The drive of our feeder is open all round between its iron base and its top plate, with parts at 250 V inside. Keep a 12 mm test finger out. Three notches in the plate's rim stay open, but nothing live is within reach behind them.

Heights count from the base's shoulder. A round spigot, 380 mm across, rises 15 mm from it, with a flat land 4 mm wide outside the spigot. Four pockets for the mount nuts, 90 degrees apart, cut through both. Each is 50 mm wide at the spigot's outside, open outward, and reaches in to 174 mm from the axis, where it meets the deck inside, 9 mm below the shoulder. The top plate's underside is at 153 mm. That plate is 380 mm across, 390 over its bosses, and vibrates at 88 Hz by less than 0.1 mm up and down, so nothing fixed may touch it. Nothing that vibrates inside reaches beyond 182 mm from the axis, or lower than 25 mm above the shoulder.

The fitter must be able to take the cover off with the top plate in place. Metal must be earthed. Indoor use, dry. 200 a year, without press dies.

A closed ring can't pass the top plate's bosses, so the cover is a slit cylinder that is sprung open and wrapped round the spigot. Opened evenly until 380 mm can pass, it takes a radius of about 258 mm. In 0.8 mm steel that costs 206,000 x 0.4 x (1/190 - 1/258) = 114 MPa, so it springs back. Sheet twice as thick would see twice the stress and could stay bent.

DC01 is laser cut and rolled, and four tabs at the foot are folded by hand, which needs no die. The cover stands 150 mm high and ends 3 mm under the top plate: clear of the vibration and, outside the notches, too narrow for a finger.

Two worm clamps close it, one low and one high. The low one draws it onto the spigot. The high one has nothing inside to pull against, so a tongue 10 mm high bridges the 5 mm seam at the top to within 0.1 mm, and stops the ring there. Paint leaves the foot bare where it grips the spigot, for the earth.

A plain foot would let the finger in: at each of the four pockets the way under its edge and over the deck would be 16 mm across and 9 mm up, so 18 mm wide, 6 mm more than the finger needs. So the foot has four tabs, folded inward level with it, 12 mm long and 20 mm wide at the root, centred 80.5, 170.5, 260.5 and 350.5 degrees anticlockwise from the seam, seen from above; they leave less than 10 mm, both over the deck and at their sides. Their tips come to 178 mm from the axis, but lie 24 mm below all that vibrates.

Over 20 mm the round foot strays only 0.3 mm from a straight fold, and the tabs clear the pockets' cast walls by more than 6 mm. They keep 80 of the foot's 1,189 mm from bending when the cover is opened, which brings the rest from 114 to about 123 MPa.

The model, in build123d:

```python
"""Cover. The upper clamp draws the seam shut against the tongue at its top."""

import math
from build123d import *

BASE_R = 220
BASE_TOP = 75
SPIGOT_R = 190
COVER_T = 0.8
COVER_TOP = 225
SEAM_GAP = 5
COVER_GRIP = 0.4  # the worm clamps draw it this far onto the spigot
COVER_R = SPIGOT_R - COVER_GRIP + COVER_T
TONGUE_H, TONGUE_GAP = 10, 0.1
TAB_W, TAB_L = 20, 12  # folded inward at the foot, they keep fingers out of the pockets for the mount nuts
TAB_ANGLES = [80.5 + 90 * k for k in range(4)]  # from the seam


def sin(angle):
    return math.sin(math.radians(angle))


def cos(angle):
    return math.cos(math.radians(angle))


def polar(radius, angle, z=0):
    return Vector(radius * cos(angle), radius * sin(angle), z)


def arc(radius, start, end):
    return (radius, start), (radius, (start + end) / 2), (radius, end)


def outline(*runs):
    """A sketch in plan: each run is an arc through three places or a single corner, and lines join the runs."""
    runs = [[polar(*place) for place in run] for run in runs]
    with BuildSketch() as plan:
        with BuildLine():
            for run, following in zip(runs, runs[1:] + runs[:1]):
                if len(run) == 3:
                    ThreePointArc(*run)
                if (following[0] - run[-1]).length > 1e-6:
                    Line(run[-1], following[0])
        make_face()
    return plan.sketch


def sector(inner, outer, start, end):
    return outline(arc(inner, start, end), arc(outer, end, start))


def stand(plan, low, high, mode=Mode.ADD):
    """Extrudes a plan between two heights."""
    return extrude(Pos(0, 0, low) * plan, amount=high - low, dir=(0, 0, 1), mode=mode)


with BuildPart() as cover:
    gap, tongue = (math.degrees(width / COVER_R) for width in (SEAM_GAP / 2, SEAM_GAP - TONGUE_GAP))
    height = COVER_TOP - BASE_TOP
    stand(sector(COVER_R - COVER_T, COVER_R, gap, 360 - gap + tongue), 0, height)
    stand(sector(SPIGOT_R / 2, BASE_R, -gap, gap), 0, height - TONGUE_H, Mode.SUBTRACT)
    half = math.degrees(TAB_W / 2 / COVER_R)
    for angle in TAB_ANGLES:  # each tab is rooted in the middle of the sheet
        stand(sector(COVER_R - COVER_T - TAB_L, COVER_R - COVER_T / 2, angle - half, angle + half), 0, COVER_T)

result = cover.part
```
